Two of a quadcopter's four propellers turn clockwise, seen from above, and this is that one: 200,000 a year. Each must lift 0.6 N in hover and 0.9 N at most, at up to 6,600 rpm, with the nearest rotor's axis 158 mm away at the same height and a stowage strip 150 mm long and narrow. It sits on a gear's spigot, 4.6 mm across with two flats 3.8 mm apart, which rises 8 mm from a shoulder at z = 0, and a 1.7 x 6 mm screw goes into the spigot from above; a fixed cover lies 0.6 mm below the shoulder. A decorative plug of 7 mm (the spinner), with a 10 mm cap whose underside lies 13.3 mm above the shoulder, hides the screw and has to come off by fingernail, since propellers break against furniture and users replace them.

Hover power falls with diameter, so I use 140 mm: it fits the strip and leaves 18 mm to the next disc. Two blades lie flat in a narrow strip; three would not.

The blade is steepest inboard, about 21° at 21 mm radius, and flattens to about 10° at the tip. It thins from 2.8 to 1.25 mm. Its edges are 0.5 mm thick, because a knife edge would not fill in the mould. The mould opens along the axis.

ABS is cheap enough for a piece that gets broken. Centrifugal stress is about 1,050 × 691² × 0.07² / 2 = 1.2 MPa, which is low.

The hub's bore follows the two flats, so the screw only holds and does not drive. The screw's head sits in a 7 mm pocket that also takes the plug, and two notches in the rim let a nail under it.

The model, in CadQuery:

```python
"""Propeller A. Turns clockwise, seen from above. The shoulder that it sits on lies at z = 41.2 here, not at 0."""

import math
import cadquery as cq

BIG_CLEAR = 2.0
SPIGOT_D, SPIGOT_FLATS, SPIGOT_TOP = 4.6, 3.8, 49.2
HUB_LOW, HUB_STEP, HUB_WAIST, HUB_TOP, HUB_R = 41.2, 44.2, 51, 53.9, 4.9
PROP_SEAT = 51
BLADE = [(2.5, 3.1, -3.1, 52.9, 51.5, 2.8), (7, 5.3, -5.3, 53, 49.6, 2.8), (12, 7.3, -8.8, 53.1, 46.9, 2.2), (17, 8.1, -12.5, 52.9, 44.8, 1.8), (21, 8.2, -13.7, 52.7, 44.1, 1.65),
         (26, 7.9, -12.5, 52.4, 44.6, 1.6), (33, 7.3, -10.3, 51.9, 45.7, 1.5), (42, 6.5, -8.4, 51.3, 46.8, 1.45), (52, 5.6, -7, 50.8, 47.6, 1.4), (61, 4.8, -5.8, 50.4, 48.1, 1.35),
         (70, 3.9, -4.7, 50, 48.5, 1.25)]  # radius; leading and trailing edge across, then their heights; thickness
TIP_ROUND = 2
BLADE_EDGE, CAMBER = 0.5, 0.06  # a mould needs a land at the edges
BLADE_SHARES, BLADE_FULL = (0, 0.05, 0.15, 0.3, 0.6, 0.88, 1), (0, 0.55, 0.9, 1, 0.97, 0.62, 0)  # along the chord, and how full the section is there
SPINNER_LOW = 54.5
SPINNER_PLUG = 7
PRY_WIDE = 3
PRY_GAP = 1


def bore(z0, z1, d):
    return cq.Workplane("XY", origin=(0, 0, z0)).circle(d / 2).extrude(z1 - z0)


def double_flat(z, play=0):
    r, y = (SPIGOT_D + play) / 2, (SPIGOT_FLATS + play) / 2
    x = math.sqrt(r**2 - y**2)
    return (
        cq.Workplane("XY", origin=(0, 0, z))
        .moveTo(-x, -y)
        .lineTo(x, -y)
        .threePointArc((r, 0), (x, y))
        .lineTo(-x, y)
        .threePointArc((-r, 0), (-x, -y))
        .close()
        .val()
    )


def camber_line(row, shares):
    """Points on a blade section's middle line, by their share of the chord from the leading edge."""
    r, lead, trail, high, low, _ = row
    return [cq.Vector(r, lead + (trail - lead) * t, high + (low - high) * t + 4 * CAMBER * (lead - trail) * t * (1 - t) * min(r / 12, 1)) for t in shares]


def blade_section(row):
    shares = BLADE_SHARES
    halves = [(BLADE_EDGE + (row[5] - BLADE_EDGE) * f) / 2 for f in BLADE_FULL]
    top, bottom = [[p + cq.Vector(0, 0, s * h) for p, h in zip(camber_line(row, shares), halves)] for s in (1, -1)]
    return cq.Wire.assembleEdges([
        cq.Edge.makeSpline(top, parameters=list(shares)),
        cq.Edge.makeLine(top[-1], bottom[-1]),
        cq.Edge.makeSpline(bottom, parameters=list(shares)),
        cq.Edge.makeLine(bottom[0], top[0]),
    ])


def make_propeller_b():
    """Turns anticlockwise, seen from above."""
    blade = cq.Workplane(obj=cq.Solid.makeLoft([blade_section(row) for row in BLADE]))
    propeller = (
        cq.Workplane("XZ")
        .polyline([(0, HUB_LOW), (3.4, HUB_LOW), (3.6, HUB_STEP), (4.2, HUB_STEP + 0.3), (HUB_R, HUB_WAIST), (HUB_R, HUB_TOP), (0, HUB_TOP)])
        .close()
        .revolve(360, (0, 0), (0, 1))
        .union(blade)
        .union(blade.rotate((0, 0, 0), (0, 0, 1), 180))
    )

    # the tips' corners
    tip, lead, trail = BLADE[-1][:3]
    corners = [(s * (tip + 0.1), s * edge) for s in (-1, 1) for edge in (lead + 0.35, trail - 0.35)]
    centres = [(x - math.copysign(TIP_ROUND, x), y - math.copysign(TIP_ROUND, y)) for x, y in corners]
    plane = cq.Workplane("XY", origin=(0, 0, HUB_LOW))
    rounds = plane.pushPoints(centres).circle(TIP_ROUND).extrude(HUB_TOP - HUB_LOW, combine=False)
    tips = (
        cq.Workplane("XY", origin=(0, 0, HUB_LOW))
        .pushPoints(corners)
        .rect(2 * TIP_ROUND, 2 * TIP_ROUND)
        .extrude(HUB_TOP - HUB_LOW)
        .cut(rounds)
    )

    socket = cq.Solid.makeLoft([double_flat(HUB_LOW, 0.15), double_flat(SPIGOT_TOP + 0.55, -0.01)], True)

    # for a nail under the spinner
    pry_low, pry_high = SPINNER_LOW - PRY_GAP, HUB_TOP + 1
    flare = 2 * (pry_high - pry_low) * math.tan(math.radians(20))
    pry = (
        cq.Workplane("XY", origin=(0, 0, pry_low))
        .rect(PRY_WIDE, 2 * (HUB_R + 1))
        .workplane(offset=pry_high - pry_low)
        .rect(PRY_WIDE + flare, 2 * (HUB_R + 1) + flare)
        .loft(ruled=True)
    )

    return (
        propeller
        .cut(tips)
        .cut(cq.Workplane(obj=socket))
        .cut(bore(PROP_SEAT, HUB_TOP + 1, SPINNER_PLUG))
        .cut(pry)
        .cut(bore(HUB_LOW, HUB_TOP, BIG_CLEAR))
    )


result = make_propeller_b().mirror("XZ")
```
